- Joins a wooden belt pulley to a steel axle, and sets the pulley's distance from the wheel beside it.
- The axle is 3 mm and passes right through.
- The pulley is beech, 8 mm wide, with a 4 mm bore countersunk by 0.3 mm. Its near face must stand 2.5 mm from the wheel's hub, which is 7.3 mm across at that end.
- Beech splits if its bore is stretched by more than about 1 % across the grain.
- Torque reaches 2.3 mN m, and the belt pulls sideways with 0.64 N.
- A pupil presses both fits by hand, with at most 100 N each.
- Dry use, indoors and out.
- Two-part mould without side movements; 20,000 a year.

The danger is a tight sleeve splitting the wood, so the two grips are kept apart. A flange 7.5 mm across and 2.5 mm thick fills the gap to the hub and alone grips the axle, outside the pulley. Its bore has three crush ribs at 2.8 mm and a short 2.9 mm ring.

The sleeve is 6 mm long, with a 3.04 mm bore that clears the axle and lets it give inward. Outside it is eased to 3.96 mm. A 4.02 mm land, 1.5 mm long, centres the pulley and stretches the wood by 0.5 % at most. Three narrow ribs reaching 4.2 mm bite into the beech and carry the torque.

PA6 is tough enough for a sleeve wall under 0.5 mm. The piece is injection moulded along its axis. The flange has 1° of draft, and the sleeve is short enough to release without any.

The model, in FreeCAD:

```python
"""Pulley bush. The kit's reducer 4/3. Only its flange grips the axle, outside the wood.

The sleeve is clear of the axle and can give inward; its ribs bite into the pulley, which a tight sleeve would split."""

import math
import FreeCAD as App
import Part
from FreeCAD import Vector

TRACK = 101
LEAD_IN = 0.3
SEAT_EASE = 0.04
RIB_PRESS = 0.2  # more than seat and mate scatter together
RING_PRESS = 0.1
RING_GRIP = 0.5  # the length that bears
RING_L = RING_GRIP + LEAD_IN
RIBS = 3
RIB_D = 0.4
RIB_L = 3  # the plain length ahead of them starts the fit straight
AXLE_D = 3
HUB_IN = 11
DRAFT = 1
BELT_X = 33
PULLEY_W = 8
PULLEY_BORE = 4
BUSH_FLANGE_D = 7.5
BUSH_FLANGE_T = TRACK / 2 - HUB_IN - BELT_X - PULLEY_W / 2  # it butts on the wheel's hub, which sets the belt line and the axle's end play
BUSH_L = 6  # short enough to leave the mould without draft
BUSH_LAND_L = 1.5
BUSH_LAND_PRESS = 0.02  # a land that centres the pulley; beech bears 1 % across its grain, and this is half of it at most
FLANGE_ROOT_R = 0.15
SEAM = 2  # degrees; the seams of turned faces run into a rib, just off its middle
Z = Vector(0, 0, 1)


def turned(*points):
    """The solid of revolution about the z axis of a profile of (radius, z) points."""
    profile = [Vector(x, 0, z) for x, z in points]
    face = Part.Face(Part.makePolygon(profile + profile[:1]))
    return face.rotated(Vector(), Z, SEAM).revolve(Vector(), Z, 360)


def crush_ribs(d, side, start, end):
    """Ribs along z that press on a mate of diameter d: outward from a spigot (side 1), or inward from a bore (side -1)."""
    # the seam of each rib is on its buried side
    x = -side * (d + side * (RIB_PRESS - RIB_D)) / 2
    rib = Part.makeCylinder(RIB_D / 2, end - start, Vector(x, 0, start))
    rib = rib.makeChamfer(LEAD_IN / 2, [e for e in rib.Edges if abs(e.CenterOfMass.z - start) < 1e-6])
    first = 180 if side > 0 else 0
    return [rib.rotated(Vector(), Z, first + i * 360 / RIBS) for i in range(RIBS)]


def push_bore(d, mouth, grip, end):
    """The room of a bore for a shaft of diameter d, up the z axis: eased from mouth, ribbed from grip, with the ring at its end."""
    eased, ring = (d + SEAT_EASE) / 2, (d - RING_PRESS) / 2
    bore = turned((0, mouth), (eased + LEAD_IN / 2, mouth), (eased, mouth + LEAD_IN), (eased, end - RING_L - LEAD_IN),
                  (ring, end - RING_L), (ring, end), (0, end))
    return bore.cut(crush_ribs(d, -1, grip, end))


def reducer(sleeve, flange_d, flange_t):
    """A flanged sleeve, still solid; z = 0 is the underside of the flange, and the sleeve points to -z."""
    r, parting = flange_d / 2, flange_t - RING_GRIP
    flange = turned((0, 0), (r - parting * math.tan(math.radians(DRAFT)), 0), (r, parting),
                    (r, flange_t - LEAD_IN / 2), (r - LEAD_IN / 2, flange_t), (0, flange_t))
    part = flange.fuse(sleeve).removeSplitter()
    underside = [f for f in part.Faces if isinstance(f.Surface, Part.Plane) and abs(f.CenterOfMass.z) < 1e-6][0]
    root = [e for w in underside.Wires if not w.isSame(underside.OuterWire) for e in w.Edges]
    return part.makeFillet(FLANGE_ROOT_R, root)


eased, land = (PULLEY_BORE - SEAT_EASE) / 2, (PULLEY_BORE + BUSH_LAND_PRESS) / 2
sleeve = turned((0, -BUSH_L), (eased - LEAD_IN / 2, -BUSH_L), (eased, LEAD_IN - BUSH_L), (eased, -BUSH_LAND_L - LEAD_IN),
                (land, -BUSH_LAND_L), (land, 0), (0, 0))
sleeve = sleeve.fuse(crush_ribs(PULLEY_BORE, 1, -RIB_L, 0))

bush = reducer(sleeve, BUSH_FLANGE_D, BUSH_FLANGE_T)
bush = bush.cut(push_bore(AXLE_D, -BUSH_L, 0, BUSH_FLANGE_T))
bush = bush.cut(Part.makeCone(AXLE_D / 2 - RIB_PRESS, AXLE_D / 2 + LEAD_IN, LEAD_IN + RIB_PRESS,
                              Vector(0, 0, BUSH_FLANGE_T - LEAD_IN - RIB_PRESS)))

result = bush
Part.show(result)
```
